The stop switch and the output socket of a small wind turbine sit in the front of a weatherproof box on its mast. This part closes the box and carries both. Positions are from its centre, seen from the front.

- Box rim: 134 × 72 mm with 6 mm corners, and four M4 threads at 122 × 60 mm. A sponge gasket, 3 mm thick, is squeezed to 2 mm between.
- Switch: 25 mm to the left. Its body is 44 mm across and passes through; its sealed flange, 60 mm square, lies on the front, with four M4 screws at 48 × 48 mm.
- Socket: 37 mm to the right. Body 22.6 mm, sealed flange 28 mm square, four M3 screws at 22.6 × 22.6 mm.
- Load: a hand turning the switch or pulling a plug.
- It is wired while held off the box, so no loose nuts behind it.
- IP65 outdoors, -20 to 40 °C. Yearly need: 1,500.

A flat plate does everything asked here, so the lid is laser cut from 4 mm 5052 sheet, an aluminium that stands up to weather. It follows the box's rim, 134 × 72 mm with 6 mm corners.

Switch and socket are screwed on from the front into threads in the lid itself, which saves nuts behind it. The thickness gives an M4 screw 5.7 turns and an M3 screw 8, enough for loads by hand. These holes go right through, but all lie under the sealed flanges, and thread locker fills their threads, so they open no way for rain.

The openings are 45 mm for the switch and 23 mm for the socket, which leaves 0.5 and 0.2 mm round the bodies. Four plain 4.5 mm holes take the corner screws. Along the long sides those are 122 mm apart, and the lid stays flat between them because the sponge pushes back so little. The lid is powder coated with its threads left bare.

The model, in FreeCAD:

```python
"""Box lid. Seen from the front, X points right and Y up; the lid's centre is at X = -13, Y = 0, and its underside at Z = 60."""

import FreeCAD as App
import Part
from FreeCAD import Vector

CLEAR = {3: 3.4, 4: 4.5, 5: 5.5, 6: 6.6, 8: 9.0, 12: 13.5}  # ISO 273 medium
SOCKET_BORE = 23
SOCKET_HOLES = 22.6
SOCKET_M = 3
BOX_L = 134
BOX_W = 72
BOX_H = 58
BOX_X = -13
BOX_CORNER = 6
BOX_M = 4
GASKET_FITTED = 2
LID_T = 4
LID_Z = BOX_H + GASKET_FITTED
SOCKET_X, SWITCH_X = 24, -38
SWITCH_D = 44
SWITCH_HOLES = 48


def corners_of(length, width, x=0, z=0):
    return [Vector(x + i * length / 2, j * width / 2, z) for i in (-1, 1) for j in (-1, 1)]


def through(points, d):
    """Cylinders that cut right through the lid, from points on its underside."""
    return [Part.makeCylinder(d / 2, LID_T + 2, p - Vector(0, 0, 1)) for p in points]


def lid_blank():
    plate = Part.makeBox(BOX_L, BOX_W, LID_T, Vector(BOX_X - BOX_L / 2, -BOX_W / 2, LID_Z))
    upright = [e for e in plate.Edges if abs(e.BoundBox.ZLength - LID_T) < 0.01]
    plate = plate.makeFillet(BOX_CORNER, upright)
    holes = through(corners_of(BOX_L - 2 * BOX_CORNER, BOX_W - 2 * BOX_CORNER, BOX_X, LID_Z), CLEAR[BOX_M])
    for x, d in ((SWITCH_X, SWITCH_D + 1), (SOCKET_X, SOCKET_BORE)):
        holes += through([Vector(x, 0, LID_Z)], d)
    return plate.cut(holes)


# tapped holes: the thread, plain at its major diameter
taps = through(corners_of(SOCKET_HOLES, SOCKET_HOLES, SOCKET_X, LID_Z), SOCKET_M)
taps += through(corners_of(SWITCH_HOLES, SWITCH_HOLES, SWITCH_X, LID_Z), BOX_M)

blank = lid_blank()
result = blank.cut(taps).removeSplitter()
Part.show(result)
```
